A shallow hood closes the back of our wafer-drying tower. It is screwed on from the sides, and the walls need something behind them for those screws to bite into. That is your part.

Depths are measured from the tower's front face.

- The polypropylene wall ends 700 mm deep. The hood's side, 12.7 mm thick, begins at 702, with its inner face in the same plane as the wall's.
- One M6 x 25 screw per place comes through the hood's side from outside, 720 mm deep.
- Inside, the hood is free to 773 mm. A block on the wall begins 33 mm above the screw at the tightest place.

The hood weighs about 8 kg and hangs on six of these. Somebody may also push it inward with 250 N right at one of them. Dilute acid can drip in along the joint. With six per machine we need 900 a year.

Welding to the wall leaves no loose nut behind it, so the tab is polypropylene like the wall: a 70 x 60 mm piece sawn from 12.7 mm strip, with one tapped hole. Acid does not harm it.

Half its length, 35 mm, lies on the wall's inner face for the weld. The other 35 mm stand out behind the wall, and the hood's side lies flat against them. The 60 mm height puts 30 mm above the screw and clears the neighbouring block by 3 mm.

Past the hood's side 12.3 mm of screw remain, and the 12.7 mm thickness gives them an M6 thread two diameters long.

The hood's weight is only 13 N on each tab. The push is worse: 250 N at the very tip, 35 mm from the wall's edge, makes 8.8 N m. The 60 x 12.7 mm section there bears 5.4 MPa, which polypropylene stands for a short push.

The part in OpenSCAD (millimetres):

```openscad
// Hood tab. x runs rearward from the screw's axis, which is 720 mm deep in the tower;
// z = 0 is the face that lies on the wall and the hood's side.

$fn = 96;

WALL = 12.7;
hole_diameter = 6;
eps = 0.01;

difference() {
    translate([-55, -30, -WALL])
        cube([70, 60, WALL]);

    translate([0, 0, -WALL - eps])
        cylinder(d = hole_diameter, h = WALL + 2 * eps);
}
```
